- One of two rods that carry a mower's sprung bumper and slide with it.
- Positions are along the rod from the rear face of the bumper's boss, rearward positive.
- The boss has a reamed hole, 7.95 mm across and about 20 deep, open into the bumper. A circuit board stands at -24.5.
- On the rod behind the boss: a rubber buffer 5 mm thick, then 8 mm of free travel.
- Two linear ball bushes for an 8 mm shaft, fixed in the nose, lie at 13 to 37 and 57 to 81 with the bumper fully out.
- Behind them a plastic ring, 8.2 mm inside and 3 thick, must stay on the rod and stop the bumper.
- A corner blow bends the rod with an estimated 8 N m, most at the boss. Pulling the bumper with the mower's weight puts 39 N on each rod.
- 20,000 a year.

Balls rolling on the rod call for a hard, ground surface, so it is cut from hardened 8 mm shaft to h6. Only the ends are machined.

The length adds up from the neighbours: 23.5 mm in and through the boss, then 84 to the end of the stop ring, 107.5 in all.

The rod is pressed into the boss at its full 8 mm. There 8 N m gives 8,000 / 50.3 = 159 MPa, which hardened steel carries easily. A groove at that place would weaken it. The groove for the retaining clip therefore lies at the front tip, inside the bumper, where the rod bears no bending. It keeps the rod from being pulled out if the press fit creeps.

The rear end is tapped M4, 11 mm deep, so a screw and a washer can hold the stop ring. Small lead-ins ease the rod into its seat.

CAD program (CadQuery, mm):

```python
"""Guide rod. Hardened shaft 8 h6, grooved for a circlip ahead of its seat and tapped M4 behind; its origin is the front end."""

import cadquery as cq

GUIDE_D = 8
GUIDE_TAP = 11
BUMPER_TRAVEL = 8
GUIDE_BOSS = -298
GUIDE_TIP = -321.5
GUIDE_GROOVE, GUIDE_LEAD = (1.9, 0.95, 7), (0.2, 0.6)  # groove for a circlip DIN 6799: land before it, width and root; depth and length of the rod's lead-ins
CARRIER_LONG = 68
STOP_THICK = 3
BUFFER_THICK = 5
CARRIER_FRONT = GUIDE_BOSS + BUFFER_THICK + BUMPER_TRAVEL
CARRIER_REAR = CARRIER_FRONT + CARRIER_LONG
GUIDE_LONG = CARRIER_REAR + STOP_THICK - GUIDE_TIP


r, floor = GUIDE_D / 2, GUIDE_LONG - GUIDE_TAP - 2
(land, wide, root), (ease, lead_in) = GUIDE_GROOVE, GUIDE_LEAD
rod = (
    cq.Workplane("XZ")
    .polyline([
        (0, 0), (r - ease, 0), (r, lead_in), (r, land),
        (root / 2, land), (root / 2, land + wide),
        (r - ease, land + wide), (r, land + wide + lead_in),
        (r, GUIDE_LONG - 0.5), (r - 0.5, GUIDE_LONG),
        (2, GUIDE_LONG), (2, GUIDE_LONG - GUIDE_TAP),
        (1.65, GUIDE_LONG - GUIDE_TAP), (1.65, floor), (0, floor - 1),
    ])
    .close()
    .revolve(360, (0, 0, 0), (0, 1, 0))
)

result = rod
```
